- The moving jaw of a machine vise, driven along flat ways by a screw.
- Datum: top of the ways, on their centreline. The ways are 64 mm wide and 16 thick, and overhang a narrower beam.
- Screw: 18 mm thread, axis 16 mm up; it passes right through the jaw. Its bronze nut is 26 mm in diameter and 36 long and pushes the jaw forward.
- Front: a hardened plate 125 × 40 mm, lower edge 0.2 mm up, on two M6 screws 41 mm either side and 21 mm up.
- One flank: a 5 × 15 mm adjusting strip, pressed inward by screws.
- Below: two 6 mm retaining strips reach under the ways, on M6 screws 45 mm from the centreline.
- Clamp force 10 kN, at worst 23 kN, possibly at the plate's top edge.
- Closed, the front face is 261 mm ahead of the screw's flange; at least 110 mm of travel is needed.
- Coolant and chips; 1,500 a year.

Work gripped at the plate's top edge pushes 24 mm above the screw, so 23 kN tips the jaw with about 550 N·m. Length resists that. At 136 mm long, the end reactions are about 91 mm apart and come to 6 kN, and 125 mm of travel remains.

Grey iron, sand cast, suits a stout block mainly in compression. The block is 114 mm wide and stands 36 mm above the ways. Shallow recesses in the top and flanks save iron and leave bands 17 and 15 mm wide at the ends to machine.

The channel below is 69.5 mm wide: ways, strip and 0.5 mm to adjust. Three M6 holes along that flank take the screws that press the strip.

The nut's 26 mm bore enters 36 mm from the rear and ends at a shoulder round a 19 mm bore. That shoulder takes the thrust at about 110 MPa. A side hole admits a screw that locks the nut. The holes for plate and strips are blind, with 15 mm of thread.

The model, in CadQuery:

```python
"""Sliding jaw. z = 0 lies 6 mm below the top of the ways; y runs back from the front face."""

from math import radians, tan
import cadquery as cq

DRAFT = 1.5
CAST_R = 3
GIB_GAP = 0.5
WAY_X = 32
WAY_TOP = 6
WAY_UNDER = -10
PLATE_SCREW_X = 41
PLATE_SCREW_Z = 27
JAW_X, JAW_L, JAW_TOP, WAIST_X, WAIST_TOP, WAIST_Z, BAND_FRONT, BAND_REAR = 57, 136, 42, 51.5, 39, 10, 17, 15
JAW_GIB_T = 5
JAW_GIB_Z = -2
JAW_GIB_YS = (34, 68, 102)
KEEPER_SCREW_X = 45
KEEPER_YS = (22, 52, 84, 114)
TAP_DEPTH, TAP_DRILLED = 15, 19  # blind M6 holes
SCREW_Z = 22
NUT_D = 26
NUT_L = 36
NUT_SCREW_Y = 8
JAW_BORE = 19
NUT_ACCESS = 26
SIDES, LEAN = (-1, 1), tan(radians(DRAFT))

CHANNEL_FAR = -WAY_X - JAW_GIB_T - GIB_GAP
MOVING_HOLES = [(s * PLATE_SCREW_X, PLATE_SCREW_Z) for s in SIDES]
KEEPER_HOLES = [(y, s * KEEPER_SCREW_X) for s in SIDES for y in KEEPER_YS]


def jaw_waist():
    """The recess in the top and flanks of the sliding jaw, between its two bands, as cast."""
    top = JAW_TOP + 5
    lean, taper = (top - WAIST_Z) * LEAN, (WAIST_TOP - WAIST_Z) * LEAN
    y0, y1 = BAND_FRONT, JAW_L - BAND_REAR
    recess = (
        cq.Workplane("YZ", origin=(-2 * JAW_X, 0, 0))
        .polyline([(y0 - lean, top), (y0, WAIST_Z), (y1, WAIST_Z), (y1 + lean, top)])
        .close()
        .extrude(4 * JAW_X)
        .edges("|X")
        .edges("<Z")
        .fillet(CAST_R)
    )
    waist = (
        cq.Workplane("XZ", origin=(0, JAW_L, 0))
        .polyline([(-WAIST_X, WAIST_Z), (WAIST_X, WAIST_Z), (WAIST_X - taper, WAIST_TOP), (taper - WAIST_X, WAIST_TOP)])
        .close()
        .extrude(JAW_L)
        .edges("|Y")
        .edges(">Z")
        .fillet(2)
    )
    # the closed seam around the waist, where it meets the floor and the bands
    return (
        recess.cut(waist)
        .edges()
        .filter(lambda e: abs(e.Center().x) < WAIST_X + 0.1 and e.Center().z < WAIST_TOP + 0.1)
        .filter(lambda e: e.Center().z < WAIST_Z + 0.1 or e.BoundingBox().ylen < JAW_L / 2)
        .fillet(2)
    )


channel = cq.Workplane("XY", origin=(CHANNEL_FAR, 0, WAY_UNDER)).box(
    WAY_X - CHANNEL_FAR, JAW_L, WAY_TOP - WAY_UNDER, centered=False
)

rear = cq.Workplane("ZX", origin=(0, JAW_L, 0))
front = cq.Workplane("XZ")
under = cq.Workplane("YX", origin=(0, 0, WAY_UNDER))
flank = cq.Workplane("ZY", origin=(-JAW_X, 0, 0))

jaw = (
    cq.Workplane("XY", origin=(0, 0, WAY_UNDER))
    .box(2 * JAW_X, JAW_L, JAW_TOP - WAY_UNDER, centered=(True, False, False))
    .cut(jaw_waist())
    .cut(channel)
    .copyWorkplane(rear)
    .pushPoints([(SCREW_Z, 0)])
    .cboreHole(JAW_BORE, NUT_D, NUT_L, JAW_L)
    .copyWorkplane(front)
    .pushPoints(MOVING_HOLES)
    .cboreHole(5, 6, TAP_DEPTH, TAP_DRILLED)
    .copyWorkplane(under)
    .pushPoints(KEEPER_HOLES)
    .cboreHole(5, 6, TAP_DEPTH, TAP_DRILLED)
    .copyWorkplane(flank)
    .pushPoints([(JAW_GIB_Z, y) for y in JAW_GIB_YS])
    .hole(6, JAW_X + CHANNEL_FAR)
    .copyWorkplane(flank)
    .pushPoints([(SCREW_Z, JAW_L - NUT_SCREW_Y)])
    .cboreHole(6, 6.6, NUT_ACCESS, JAW_X)
)

result = jaw
```
